Tail shell of a subsea thruster: it holds the gears and carries the cup that bears the propeller. Datum is the nose face, forward positive, mm.
- Cup: bore 52, flange 78 on the nose face, six M4×12 screws at radius 33.5 from 15°.
- Bearing 25×47×12 at −3 to 9; oil seal 30×47×4 at 11 to 15.
- Carrier, 66 across, turns at 16 to 25; planets reach radius 36.8 from 26.
- Ring gear 84.04×20 at 26 to 46, up to 42 N m; notches for three 3 mm dowels, radius 40.2 from 30°.
- Motor housing: spigot 93.94×14.9, joint at 61, rim 105; notches for two 3 mm dowels, radius 44.4, at 90° and 270°, which also earth the shell (300 V motor).
- Clamp lip: bore 103.4, 2.8 wide, starts 1.95 from the joint.
- Fairing: six M3 screws at 10.5 from 45°.

Sea 8.6 MPa; thrust 880 N ahead, 490 N astern. Oil is filled from outside. 150 a year.

Every seat must share one axis, so I turn the shell from 6061-T6 bar and anodise it. The two holes for the motor housing's dowels are masked and stay bare, or the shell loses its earth. Outside, a 15° taper joins the cup's 78 to the rim's 105.

A 12 mm nose, 51.94 across, centres the cup and carries an O-ring groove. Bearing and seal share one 47 bore, with a shoulder at −3 and a circlip groove at 9. The bore opens to 70 for the carrier and to 75 for 1.5 mm beside the planets, clear of their teeth. The ring gear is pressed into 84, and a 94 socket takes the motor housing behind a 20° lead-in.

The wall is 4.3 mm at the socket's root: 2 × 8.6 × 51.3² / (51.3² − 47²) is about 107 MPa, under half of yield.

Dowel holes take the gear's torque. The M4 holes stop at 10 mm, 5 short of the oil room. The clamp groove is 3.1 wide and 0.9 deep. An M5 filling port stands square to the taper, with a flat seat for a sealing screw.

The model, in CadQuery:

```python
"""Gear housing."""

import math
import cadquery as cq

HUB_D = 78
MOTOR_D = 105
GEAR_HOUSING_L = 61
TAPER = 15  # degrees a side
FAIRING_HOLES, FAIRING_Z = (6, 45), 10.5  # M3
PLUG_SEAT_D = 12
FILL_ANGLE, FILL_AT, FILL_SEAT_DEPTH, FILL_DEPTH = 315, 17, 0.8, 10  # the gear room's oil port
AFT_SPIGOT_D = 94
SLIP = 0.06
EDGE = 0.5
LEAD_ANGLE = 20  # lead-in for O-rings
CLAMP_W = 9.5
LIP_W, LIP_H, LIP_PLAY = 2.8, 0.8, 0.1  # the clamps' lips
JOINT_DOWELS = (44.4, 2, 90)
GEAR_W, GEAR_AT, RING_D = 20, 26, 84
RING_DOWELS = (40.2, 3, 30)
CARRIER_ROOM_D = 70
PLANET_ROOM_D, PLANET_ROOM_L = 75, 1.5  # keeps the housing clear of the planets' teeth
OUTPUT_BEARING, OUTPUT_BEARING_AT = (25, 47, 12), -3  # 6005 C3 in an H7 seat, which the sea closes on it
OUTPUT_SEAL, OUTPUT_SEAL_AT = (30, 47.15, 4), 11  # DIN 3760: its rubber jacket is oversize in the bearing's bore
CUP_BORE = 52
NOSE_L = 12
NOSE_BORE = 42
CUP_BOLTS = (33.5, 6, 15)
OUTPUT_BEARING_END = OUTPUT_BEARING_AT + OUTPUT_BEARING[2]
COARSE = {3: 0.5, 4: 0.7}


def tan(degrees):
    return math.tan(math.radians(degrees))


LEAD = 2 * tan(LEAD_ANGLE)
LIP_GROOVE_W, LIP_GROOVE_D = LIP_W + 3 * LIP_PLAY, 2 * (LIP_H + LIP_PLAY)
LIP_GAP = CLAMP_W / 2 - LIP_W - LIP_PLAY  # from a joint to the flank that the lip bears on
RING_END, CARRIER_ROOM_AT = GEAR_AT + GEAR_W, OUTPUT_SEAL_AT + OUTPUT_SEAL[2]
NOSE_GROOVE = (-8.5, 2.4, 49.2, CUP_BORE)  # O-ring 48.7 x 1.8
CIRCLIP_GROOVE = (OUTPUT_BEARING_END, 1.85, 49.5, OUTPUT_BEARING[1])  # DIN 472
GEAR_CLAMP_GROOVE = (GEAR_HOUSING_L - LIP_GAP - LIP_GROOVE_W, LIP_GROOVE_W, MOTOR_D - LIP_GROOVE_D, MOTOR_D)
CUP_TAP = (4, 7.5, 10)
FAIRING_TAP = (3, 5, 7)
DOWEL_D = 3
RING_DOWEL_IN = 6
JOINT_DOWEL_IN = 4


def groove(z, width, floor, top):
    """The ring that a groove takes out of a turned piece."""
    return cq.Workplane("XY", origin=(0, 0, z)).circle(floor / 2).circle(top / 2).extrude(width)


def facing(z, way=1):
    """A face across the axis, looking forward or aft, that keeps the piece's X."""
    return cq.Workplane(cq.Plane(origin=(0, 0, z), xDir=(1, 0, 0), normal=(0, 0, way)))


def pattern(body, bolts, z, way=1):
    """The places of a bolt circle on such a face."""
    radius, count, first = bolts
    return body.copyWorkplane(facing(z, way)).polarArray(radius, way * first, 360, count)


def radial(angle, radius, z, tilt=0):
    """A place on a cylinder, looking outward, or on a cone if tilted."""
    c, s = math.cos(math.radians(angle)), math.sin(math.radians(angle))
    flat, drop = math.cos(math.radians(tilt)), math.sin(math.radians(tilt))
    return cq.Workplane(cq.Plane(origin=(radius * c, radius * s, z), xDir=(-s, c, 0), normal=(flat * c, flat * s, -drop)))


def tapped(places, thread, length, depth):
    return places.cboreHole(thread - COARSE[thread], thread, length, depth)


FAIRING_R = HUB_D / 2 + (FAIRING_Z + 1.5) * tan(TAPER)
FILL_PORT = radial(FILL_ANGLE, HUB_D / 2 + FILL_AT * tan(TAPER), FILL_AT, TAPER)

# The half section: up the outside, then back down the inside
spigot_r = (CUP_BORE - SLIP) / 2
seat_r = OUTPUT_BEARING[1] / 2
taper_end = (MOTOR_D - HUB_D) / 2 / tan(TAPER)
reach = 25 * tan(TAPER / 2)  # of the radius between the taper and the motor's diameter

housing = (
    cq.Workplane("XZ")
    .moveTo(spigot_r - EDGE, -NOSE_L)
    .lineTo(spigot_r, -NOSE_L + EDGE)
    .lineTo(spigot_r, 0)
    .lineTo(HUB_D / 2, 0)
    .lineTo(MOTOR_D / 2 - reach * math.sin(math.radians(TAPER)), taper_end - reach * math.cos(math.radians(TAPER)))
    .tangentArcPoint((MOTOR_D / 2, taper_end + reach), relative=False)
    .lineTo(MOTOR_D / 2, GEAR_HOUSING_L - 0.3)
    .lineTo(MOTOR_D / 2 - 0.3, GEAR_HOUSING_L)
    .lineTo(AFT_SPIGOT_D / 2 + LEAD, GEAR_HOUSING_L)
    .lineTo(AFT_SPIGOT_D / 2, GEAR_HOUSING_L - 2)
    .lineTo(AFT_SPIGOT_D / 2, RING_END)
    .lineTo(RING_D / 2 + 0.3, RING_END)
    .lineTo(RING_D / 2, RING_END - 0.3)
    .lineTo(RING_D / 2, GEAR_AT)
    .lineTo(PLANET_ROOM_D / 2, GEAR_AT)
    .lineTo(PLANET_ROOM_D / 2, GEAR_AT - PLANET_ROOM_L)
    .lineTo(CARRIER_ROOM_D / 2, GEAR_AT - PLANET_ROOM_L)
    .lineTo(CARRIER_ROOM_D / 2, CARRIER_ROOM_AT + 1)
    .tangentArcPoint((CARRIER_ROOM_D / 2 - 1, CARRIER_ROOM_AT), relative=False)
    .lineTo(seat_r + EDGE, CARRIER_ROOM_AT)
    .lineTo(seat_r, CARRIER_ROOM_AT - EDGE)
    .lineTo(seat_r, OUTPUT_BEARING_AT)
    .lineTo(NOSE_BORE / 2, OUTPUT_BEARING_AT)
    .lineTo(NOSE_BORE / 2, -NOSE_L + EDGE)
    .lineTo(NOSE_BORE / 2 + EDGE, -NOSE_L)
    .close()
    .revolve(360, (0, 0, 0), (0, 1, 0))
    .cut(groove(*NOSE_GROOVE))
    .cut(groove(*CIRCLIP_GROOVE))
    .cut(groove(*GEAR_CLAMP_GROOVE))
)

count, first = FAIRING_HOLES
for k in range(count):
    place = radial(first + 360 * k / count, FAIRING_R, FAIRING_Z)
    housing = tapped(housing.copyWorkplane(place), *FAIRING_TAP)

housing = tapped(pattern(housing, CUP_BOLTS, 0, -1), *CUP_TAP)
housing = pattern(housing, RING_DOWELS, GEAR_AT).hole(DOWEL_D, RING_DOWEL_IN + 1)
housing = pattern(housing, JOINT_DOWELS, RING_END).hole(DOWEL_D, JOINT_DOWEL_IN + 1)
housing = housing.copyWorkplane(FILL_PORT).cboreHole(5, PLUG_SEAT_D, FILL_SEAT_DEPTH, FILL_DEPTH)

result = housing
```
